Please design the post that keeps two flat plates 44 mm apart on a small hexacopter. Three stand between the hub plates, and four carry a light antenna plate above. Every plate is 2 mm thick, with a 3.2 mm hole on the post's axis. The antenna plate's ears are only 11 mm wide, and the post shouldn't show beyond them. Take the lower plate's upper face as datum; the upper plate's underside lies at 44 mm. The worst load is the rotors' whole thrust, 150 N, shared by the three hub posts: 50 N along each. Plates come off for service, from either side. It flies outdoors in dry weather, and each gram counts. Yearly need: 700.

A plain round post can be turned from 6 mm bar in 6061-T6, well inside the 11 mm ears. Both ends are tapped M3, to suit the 3.2 mm holes, so either plate comes off alone. An M3 × 6 screw passes the 2 mm plate and reaches 4 mm into 5.5 mm of thread.

The tapping drill runs on to 7 mm, and its point ends at 7.75 mm. The post therefore keeps its full 6 mm for the first 8 mm from each end. Between those ends nothing needs the metal, so it tapers to a 4.6 mm waist, which saves about 0.6 g a post. Under 50 N the waist sees 50 / 16.6 = 3 MPa. A 0.3 mm bevel at each end keeps burrs off the plates.

The model, in CadQuery:

```python
"""Long post."""

from math import radians, tan
import cadquery as cq

PITCH = {2: 0.4, 2.5: 0.45, 3: 0.5, 4: 0.7, 6: 1.0}
TAP_DRILL = {2: 1.6, 2.5: 2.05, 3: 2.5, 4: 3.3, 6: 5.0}
HUB_GAP = 44
POST_D = 6
POST_WAIST = 4.6
POST_END = 8
POST_THREAD = 5.5


def drilled_depth(d, thread, run=3):
    """A blind hole runs on for some pitches past its thread."""
    return round(thread + run * PITCH[d], 1)


def blind_thread(d, depth, run=3):
    """A blind tapped hole up from the origin, with the tapping drill's run and point."""
    r, end = TAP_DRILL[d] / 2, drilled_depth(d, depth, run)
    return turned([
        (0, 0),
        (d / 2, 0),
        (d / 2, depth),
        (r, depth),
        (r, end),
        (0, end + r / tan(radians(59))),
    ])


def turned(profile):
    """A solid of revolution about z from its (radius, z) outline."""
    return cq.Workplane("XZ").polyline(profile).close().revolve(360, (0, 0, 0), (0, 1, 0))


def post_profile(length):
    """From one end to the middle, and mirrored: (radius, z)."""
    end = min(POST_END, length / 5)
    half = [(POST_D / 2 - 0.3, 0), (POST_D / 2, 0.3), (POST_D / 2, end), (POST_WAIST / 2, 2 * end)]
    return [*half, *[(r, length - z) for r, z in reversed(half)]]


length = HUB_GAP

thread = blind_thread(3, POST_THREAD)

result = (
    turned([(0, 0), *post_profile(length), (0, length)])
    .cut(thread)
    .cut(thread.mirror("XY", (0, 0, length / 2)))
)
```
